The back unit of a walking exoskeleton holds the wearer's trunk through a stiff shell round his back and sides. Foam will line it and belts close it in front.

Positions are from the point midway between the hip axes:
- Mounting plate: 190 mm wide, 135.5 mm behind. M4 screws 90 mm to each side, 75 and 190 mm up.
- The plate has an opening, 136 mm wide, from 45 to 122 mm up; the shell has to shut it.
- Two 38 mm belts start on each flank, 50 mm behind, 68 and 160 mm up. Each pulls forward with up to 200 N.
- A shoulder strap is fixed on each flank, 23 mm ahead, 195 mm up.
- Inside width for the trunk, before the foam: about 340 mm.
- The leg drives come to within 185 mm of the middle.
- Sixty a year, worn over clothes.

Sixty shells a year can't repay a mould, and the shape bends in one direction only. So the shell is cut flat from 2 mm ABS, about 625 × 185 mm, and warmed over a simple form.

In plan it is a U, 340 mm wide over the sheet's middle, with flanks that reach 39 mm ahead of the hip axes. The rear corners have a radius of 72 mm. That leaves a flat back 196 mm wide, so the shell lies fully on the 190 mm plate and its screws sit on flat material. From 30 to 215 mm up it covers the plate's opening and takes every strap. Its outside is 171 mm from the middle, which leaves room for belts and rivets inside the drives.

Each belt and shoulder strap gets two 4.2 mm rivet holes, 18 mm apart, so that it can't swivel. A 200 N pull then bears with 200 / (2 × 4 × 2) = 12.5 MPa on the ABS, well within what it stands.

Square corners at the ends of the flanks could dig into the wearer's ribs and groin when he bends or sits. So all four are cut to a radius of 20 mm. The rivet holes leave room for that: the nearest, for the shoulder strap, keeps 4.8 mm of sheet to the edge.

The model, in OpenSCAD:

```openscad
// Corset shell.

$fn = 240;
EPS = 0.01;

BEAM_BACK = 165;
SCREW_CLEAR = 4.5;
RIVET_HOLE = 4.2;
SPINE_HALF = 95;
SPINE_RAIL_T = 10;
SPINE_DEEP = 28;
PLATE_T = 1.5;
SPINE_FRONT = BEAM_BACK - SPINE_DEEP;
SPINE_SCREW_X = SPINE_HALF - SPINE_RAIL_T / 2;
CORSET_SCREW_Z = [75, 190];
STRAP_T = 2;
EYE_T = 4;
CORSET_HALF = 170;
CORSET_Z = [30, 215];
CORSET_T = 2;
CORSET_END = -39;
CORSET_CORNER = 20;
CORSET_BEND = 72;
BELT_LEVELS = [68, 160];
TAB_ROOT = 60;
CORSET_RIVETS = [-9, 9];
SHOULDER_ROOT = [66, 110];
SHOULDER_SPLAY = 32;
SHOULDER_REACH = 160;

PLATE_FRONT = SPINE_FRONT - PLATE_T;
SHOULDER_WAY = SHOULDER_SPLAY - 90;
SWIVEL_Y = SHOULDER_ROOT[1] + (SHOULDER_REACH - (EYE_T + STRAP_T) / 2) * sin(SHOULDER_WAY);

RIVET_FACE = CORSET_HALF + CORSET_T + STRAP_T / 2;
TAB_RIVET_Y = TAB_ROOT - 10;
SIDE_RIVET_Z = CORSET_Z[1] - 20;

// The area within the corset's middle line, grown by gap, from y = end to the back.
module corset_area(gap, end) {
    bend_y = PLATE_FRONT - CORSET_T / 2 - CORSET_BEND;
    half = CORSET_HALF + gap;
    hull() {
        for (side = [-1, 1])
            translate([side * (CORSET_HALF - CORSET_BEND), bend_y])
                circle(CORSET_BEND + gap);
        translate([-half, end])
            square([2 * half, bend_y - end]);
    }
}

module corset_sheet() {
    translate([0, 0, CORSET_Z[0]])
        linear_extrude(CORSET_Z[1] - CORSET_Z[0])
            difference() {
                corset_area(CORSET_T / 2, CORSET_END);
                corset_area(-CORSET_T / 2, CORSET_END - 1);
            }
}

// The shell's outline from the side, as y and z.
module side_outline() {
    hull() {
        for (z = [CORSET_Z[0] + CORSET_CORNER, CORSET_Z[1] - CORSET_CORNER])
            translate([CORSET_END + CORSET_CORNER, z])
                circle(CORSET_CORNER);
        translate([PLATE_FRONT, CORSET_Z[0]])
            square([1, CORSET_Z[1] - CORSET_Z[0]]);
    }
}

module corset_screws() {
    for (z = CORSET_SCREW_Z, x = [-SPINE_SCREW_X, SPINE_SCREW_X])
        translate([x, PLATE_FRONT - CORSET_T - EPS, z])
            rotate([-90, 0, 0])
                cylinder(d = SCREW_CLEAR, h = CORSET_T + 2 * EPS);
}

module rivet_hole(side, y, z) {
    translate([side * RIVET_FACE, y, z])
        rotate([0, -side * 90, 0])
            cylinder(d = RIVET_HOLE, h = STRAP_T + CORSET_T + EPS);
}

// Two for each belt and two for the shoulder strap.
module corset_rivets(side) {
    for (off = CORSET_RIVETS) {
        for (z = BELT_LEVELS)
            rivet_hole(side, TAB_RIVET_Y, z + off);
        rivet_hole(side, SWIVEL_Y + off, SIDE_RIVET_Z);
    }
}

module corset_shell() {
    difference() {
        intersection() {
            corset_sheet();
            // the flanks' ends, at ribs and groin
            rotate([90, 0, 90])
                linear_extrude(2 * RIVET_FACE, center = true)
                    side_outline();
        }
        corset_screws();
        for (side = [1, -1])
            corset_rivets(side);
    }
}

corset_shell();
```
